- Core of the four electromagnets that centre the upper end of a floating pump rotor.
- Sits in an aluminium column, which may be heated for assembly. Datum: a ledge that faces down. Below it the bore is 102.00 mm for 42.5 mm, then widens to 102.5 mm at 44 mm, where a sensor carrier follows.
- The magnets pull along 0°, 90°, 180° and 270°. Each has two coils, 22.5° to either side. A coil's window is 10.2 × 44.2 mm, its outside 22 mm wide; it lies between radii 27 and 41 mm and is wound beforehand.
- A 4 mm key rod stands at radius 46.5 mm, at 135°.
- The rotor's steel ring is 44 mm in diameter. It can move 0.25 mm sideways and must never touch the core.
- Load: 81 N sideways with the pump horizontal, under quickly changing currents.
- About 70 °C; potted after assembly.
- 500 a year.

Quickly changing currents rule out solid iron, where eddy currents would delay the pull. About 125 laminations of 0.35 mm electrical steel are stamped and bonded instead.

Eight straight poles, 10 mm wide, have no shoes, so finished coils slide on from the bore. The poles end on a 44.8 mm circle. That is a 0.4 mm gap, and 0.15 mm remains when the rotor has moved its full 0.25 mm.

For 81 N, two poles of 10 × 44 mm need √(2μ₀ × 81/(880 mm² × cos 22.5°)) = 0.5 T. The 8 mm back then carries 0.5 × 10/8 = 0.6 T, well below saturation. The 4.1 mm key hole weakens the back, but at 135° it lies between two magnets, where little of their flux runs.

The outside is 102.09 mm, 0.09 mm over its seat, and slides freely through the wider bore below. At 70 °C aluminium outgrows steel by about 102 × 11.5×10⁻⁶ × 50 = 0.06 mm, so some grip remains.

The part in build123d (millimetres):

```python
"""Upper radial stack. Its top face, at z = 44, meets the column's ledge; 0° points along -y."""

from build123d import *

STACK_SHRINK = 0.045


def spaced(count, start=0):
    return [start + 360 * k / count for k in range(count)]


TARGET_R = 22
AIR_GAP = 0.4
STACK_R = (51.5, 51)
RADIAL_H = (20, 44)
POLES = spaced(8, 22.5)
POLE_W = 10
BACK_R = 43
KEY_A = 135
KEY_R = 46.5
KEY_HOLE = 4.1


def polar(r, angles, z=0):
    """Upright places round the axis."""
    return [Rot(0, 0, a) * Pos(0, -r, z) for a in angles]


KEY = polar(KEY_R, [KEY_A])[0]
k = 1
stock = 0

with BuildPart() as stack:
    with BuildSketch():
        Circle(STACK_R[k] + STACK_SHRINK + stock)
        Circle(BACK_R, mode=Mode.SUBTRACT)
        with Locations(polar(0, POLES)):
            Rectangle(POLE_W, BACK_R + 1, align=(Align.CENTER, Align.MAX))
        Circle(TARGET_R + AIR_GAP - stock, mode=Mode.SUBTRACT)
        with Locations(KEY):
            Circle(KEY_HOLE / 2, mode=Mode.SUBTRACT)
    extrude(amount=RADIAL_H[k])

result = stack.part
```
